A mobile robot creeps into stations at 0.1 m/s. If it touches a leg, this part must close a contact strip and then keep yielding while the robot stops.

Datum: x from the middle, y from the wheel axle toward the end, z from the ground, in mm.

- Steel rim, 3 thick, z 25 to 50. Outer face: an arc of R580 reaching y = 408, R92 corners, straight sides at x = ±280.
- Contact strip on the rim, 10 high and 3 thick, centred at z = 35, round both corners back to y = 262.
- Rim holes of 7 mm at x = ±45, ±125 and ±200, z = 44.
- After contact: at least 6.3 mm more travel at the end, under 150 N.
- Room: z 25 to 51, |x| up to 293, y up to 475.
- Same part at both ends; 1,000 a year.

It has to be soft through its depth yet survive scuffing, so I choose a hollow EPDM channel, compression moulded in one piece.

At the end it stands 17 mm proud of the rim. The face is 3 mm thick, thinner in its two grooves; top and bottom are only 1.5 mm, so they fold. Inside, a 2 mm rib ends 0.4 mm short of the contact strip: a light touch closes the contact, then the rib folds too. I estimate 8.3 mm of further travel below 150 N, still to be tested. At the sides it is only 7 mm deep and yields little: once the contact closes, just 0.6 mm of rib is left to give. The robot doesn't drive sideways, but its sides swing outward when it turns, and there the bumper can't spare a leg. The robot's laser scanners can't guard a turn alone: they sit at its two ends, and the raised covers hide from them a leg that stands close beside it. So sensors that watch both flanks, which the drawing still lacks, must be added, to stop a turn before the robot touches anyone; until then it may turn only where people are kept out. Nor must it turn on the spot in a station while the scanners' fields are cut down for docking.

Two lips lie on the rim above and below the strip, for bonding. Six moulded studs, 5 mm thick with 9.5 mm heads, pull through the rim's holes and hold the bumper while the glue sets. A bare head would leave nothing to pull by: its cone jams in the 7 mm hole with its tip still 1.1 mm short of the rim's inner face. So each head ends in a tail 4 mm thick and 15 mm long. About 14 mm of it reaches inside the rim before the cone jams; it is pulled from there and then trimmed off. The bumper must go on before the robot's end bracket, which stands only 21 mm behind the rim and would keep pliers from the middle tails. At the front it must also go on before the service bracket, which reaches behind the tail at x = 200, 22 mm from the rim. Closed ends at y = 248 keep dirt out.

CAD program (CadQuery, mm):

```python
"""Bumper."""

import math
import cadquery as cq

HALF_W, END_Y, END_R, END_ANGLE, CORNER_R = 280, 408, 580, 22, 92
CLEARANCE = 25
RIM_T, RIM_TOP = 3, 50
BUMPER_HALF, BUMPER_Y, BUMPER_FROM, BUMPER_RIBS = 287, 425, 248, 3
TAPE_T = 3
TAPE_Z = 35
TAPE_GAP = 0.4
BUMPER_WALL, BUMPER_SKIN, BUMPER_GROOVE, PRESSER_T, LIP_GAP = 3, 1.5, 1.5, 2, (29.5, 41)  # its two lips lie on the rim, below and above this gap
STUDS_X = (-200, -125, -45, 45, 125, 200)
STUD_Z = 44
STUD_D = 5
STUD_HEAD = 9.5
STUD_TAIL = 15  # pulls the head through the rim from inside, and is then trimmed off


def block(x, y, z):
    return cq.Workplane("XY").box(x[1] - x[0], y[1] - y[0], z[1] - z[0], centered=False).translate((x[0], y[0], z[0]))


def plan(inset, z, height, half_w=HALF_W, end_y=END_Y):
    """One half of the chassis in plan, drawn inset from its outline and raised from z."""
    sin, cos = math.sin(math.radians(END_ANGLE)), math.cos(math.radians(END_ANGLE))
    flat = (half_w - END_R * sin - CORNER_R * (1 - sin)) / cos
    arc_x, arc_y = (END_R - inset) * sin, end_y - END_R + (END_R - inset) * cos
    flat_x, flat_y = arc_x + cos * flat, arc_y - sin * flat
    r = CORNER_R - inset
    side_x, side_y = half_w - inset, flat_y - r * cos
    middle = math.radians((90 - END_ANGLE) / 2)
    mid_x, mid_y = half_w - CORNER_R + r * math.cos(middle), side_y + r * math.sin(middle)
    return (
        cq.Workplane("XY", origin=(0, 0, z))
        .moveTo(arc_x, arc_y)
        .threePointArc((0, end_y - inset), (-arc_x, arc_y))
        .lineTo(-flat_x, flat_y)
        .threePointArc((-mid_x, mid_y), (-side_x, side_y))
        .lineTo(-side_x, 0)
        .lineTo(side_x, 0)
        .lineTo(side_x, side_y)
        .threePointArc((mid_x, mid_y), (flat_x, flat_y))
        .close()
        .extrude(height)
    )


def bumper_studs():
    studs = cq.Workplane("XY")
    for x in STUDS_X:
        inside = END_Y - END_R + math.sqrt((END_R - RIM_T) ** 2 - x**2)
        studs = studs.union(
            cq.Workplane("XY", origin=(x, inside, STUD_Z))
            .polyline([
                (0, 2.5),
                (STUD_HEAD / 2, 2.5),
                (STUD_HEAD / 2, -2.5),
                (STUD_D / 2 - 0.5, -6),
                (STUD_D / 2 - 0.5, -6 - STUD_TAIL),
                (0, -6 - STUD_TAIL),
            ])
            .close()
            .revolve(360, (0, 0, 0), (0, 1, 0))
        )
    studs = studs.intersect(plan(RIM_T, CLEARANCE, RIM_TOP))
    for x in STUDS_X:
        outside = END_Y - END_R + math.sqrt(END_R**2 - x**2)
        studs = studs.union(cq.Workplane("XZ", origin=(x, outside + 2, STUD_Z)).circle(STUD_D / 2).extrude(8))
    return studs.intersect(plan(-BUMPER_SKIN, CLEARANCE, RIM_TOP))


def bumper_room():
    """The chassis's outline, and the chamber inside the bumper"""
    low, high = CLEARANCE + BUMPER_SKIN, RIM_TOP - BUMPER_SKIN
    room = (
        plan(BUMPER_WALL, low, high - low, BUMPER_HALF, BUMPER_Y)
        .cut(block((-400, 400), (0, 450), (TAPE_Z - PRESSER_T / 2, TAPE_Z + PRESSER_T / 2)))
        .union(plan(-TAPE_T - TAPE_GAP, low, high - low))
    )
    for start, end in ((low, LIP_GAP[0]), (LIP_GAP[1], high)):
        room = room.cut(plan(-BUMPER_SKIN, start, end - start))
    room = room.cut(block((-400, 400), (0, BUMPER_FROM + BUMPER_WALL), (low, high)))  # closed ends
    return room.union(plan(0, -20, 120))


step = (RIM_TOP - CLEARANCE + 1) / BUMPER_RIBS
bead = (
    plan(0, CLEARANCE, step - 1, BUMPER_HALF, BUMPER_Y)
    .faces("|Z")
    .edges("not <Y")
    .fillet(BUMPER_GROOVE)
)
bumper = bead
for k in range(1, BUMPER_RIBS):
    bumper = bumper.union(bead.translate((0, 0, k * step)))
bumper = (
    bumper.union(plan(BUMPER_GROOVE, CLEARANCE + 2, RIM_TOP - CLEARANCE - 4, BUMPER_HALF, BUMPER_Y))
    .intersect(block((-400, 400), (BUMPER_FROM, 450), (0, 60)))
    .cut(bumper_room())
    .union(bumper_studs())
)

result = bumper
```
